In a robot's wrist, a mitre gear has to drive the reducer that turns the tool. This part connects them. Distances run from the wrist centre along the tool's axis.

- Mitre gear: 12 mm bore with a keyway for a 4 × 4 key; its back face at 37 mm.
- Ball bearing 6205 (25 × 52 × 15) at 47 to 62 mm; it must locate the part both ways along the axis. It is put on from the reducer's end.
- Housing bore: 44 mm across just before the bearing.
- Reducer's input gear: 14 mm bore from 112 to 142 mm, keyway for a 5 × 5 key.
- Torque 3 N m continuous and 7.4 N m peak, reversing, at up to 3,500 rpm, in grease.
- 200 a year.

Three bores on one line ask for a stepped shaft, 127 mm long. It is turned from 42CrMo4, and the three seats are ground in one holding so that gear, bearing and reducer run true.

The largest step, 31 mm across, lies between gear and bearing. The mitre gear's back rests on one side of it and the bearing's inner ring on the other, and it clears the 44 mm bore. In a plain inner corner a grinding wheel leaves a radius, which can hold the gear off the step. So both seats have an undercut next to the step, 2 mm wide and 0.2 mm deep, where the wheel runs out. Its corner at the step is rounded to 0.2 mm, no more than its depth, so that nothing stands above the seat. A circlip in a 23.9 mm groove holds the bearing from the far side.

Beyond the bearing the shaft drops to 18 mm and then to 13.98 mm for the reducer's gear, so the bearing slides over both and only fits tightly on its own seat.

The thinnest place is the 12 mm gear seat with its 2.4 mm deep key seat. Counting only a 9.6 mm core, 7.4 N m gives 43 MPa in shear, which leaves this steel ample room for the bending that the gear's teeth add.

CAD program (OpenSCAD, mm):

```openscad
// Pinion shaft.

$fn = 96;

SNUG = 0.012;
LEAD = 0.8;  // lead-in chamfer of bores and spigots
MITRE_BACK = 37;
MITRE_BORE = 12;
BEARING_6205 = [25, 52, 15];  // bore, outside, width
SHAFT_CLIP_25 = [23.9, 1.2, 3];  // DIN 471: groove, thickness, depth of the ring
J6_REAR = 112;  // place of the far end
PINION_BEARING_X = 47;
GEAR_SEAT = 13;
J6_SHAFT_D = 14;
J6_SHAFT_END = 140;

UNDERCUT = [2, 0.2];  // width and depth, next to the step on both ground seats: the wheel runs out there

GEAR_KEY = [4, 4, 16];  // width, height, length
PULLEY_KEY = [5, 5, 16];
GEAR_KEY_Z = 17;
J6_KEY_Z = J6_SHAFT_END - 20;
PINION_BEARING_END = PINION_BEARING_X + BEARING_6205[2];

EDGE = 0.5;  // chamfer of the gear seat's end and of the collar
gear_r = (MITRE_BORE - 0.02) / 2;
collar_r = 15.5;
bearing_r = (BEARING_6205[0] + SNUG) / 2;
bearing_seat_end = PINION_BEARING_END + 5;
middle_r = 9;
pulley_r = (J6_SHAFT_D - 0.02) / 2;

function reversed(points) = [for (i = [len(points) - 1 : -1 : 0]) points[i]];

// The outline from a ground seat of radius r to the foot of the step, with a round corner there;
// side: -1 if the seat lies below the step, 1 if above.
function undercut(r, step, side) =
    let (width = UNDERCUT[0], depth = UNDERCUT[1])
    [
        [r, step + side * width],
        [r - depth, step + side * (width - 4 * depth)],
        for (a = [0 : 15 : 90])
            [r - depth * cos(a), step + side * depth * (1 - sin(a))]
    ];

module shaft_profile() {
    difference() {
        polygon([
            [0, GEAR_SEAT],
            [gear_r - EDGE, GEAR_SEAT],
            [gear_r, GEAR_SEAT + EDGE],
            each undercut(gear_r, MITRE_BACK, -1),
            [collar_r - EDGE, MITRE_BACK],
            [collar_r, MITRE_BACK + EDGE],
            [collar_r, PINION_BEARING_X],
            each reversed(undercut(bearing_r, PINION_BEARING_X, 1)),
            [bearing_r, bearing_seat_end - LEAD],
            [bearing_r - LEAD, bearing_seat_end],
            [middle_r, bearing_seat_end],
            [middle_r, J6_REAR - 1],
            [pulley_r, J6_REAR - 1],
            [pulley_r, J6_SHAFT_END - LEAD],
            [pulley_r - LEAD, J6_SHAFT_END],
            [0, J6_SHAFT_END]
        ]);
        // groove of the shaft clip
        translate([SHAFT_CLIP_25[0] / 2, PINION_BEARING_END])
            square([14 - SHAFT_CLIP_25[0] / 2, SHAFT_CLIP_25[1] + 0.1]);
    }
}

// Seat for a parallel key on +x of a shaft, beginning at z; its depth is 0.6 of the key's height.
module key_seat(d, key, z) {
    depth = key[1] * 0.6;
    translate([d / 2 - depth, 0, 0])
        rotate([90, 0, 90])
            linear_extrude(depth + 1)
                hull()
                    for (w = [z + key[0] / 2, z + key[2] - key[0] / 2])
                        translate([0, w]) circle(d = key[0]);
}

difference() {
    rotate_extrude() shaft_profile();
    key_seat(MITRE_BORE, GEAR_KEY, GEAR_KEY_Z);
    key_seat(J6_SHAFT_D, PULLEY_KEY, J6_KEY_Z);
}
```
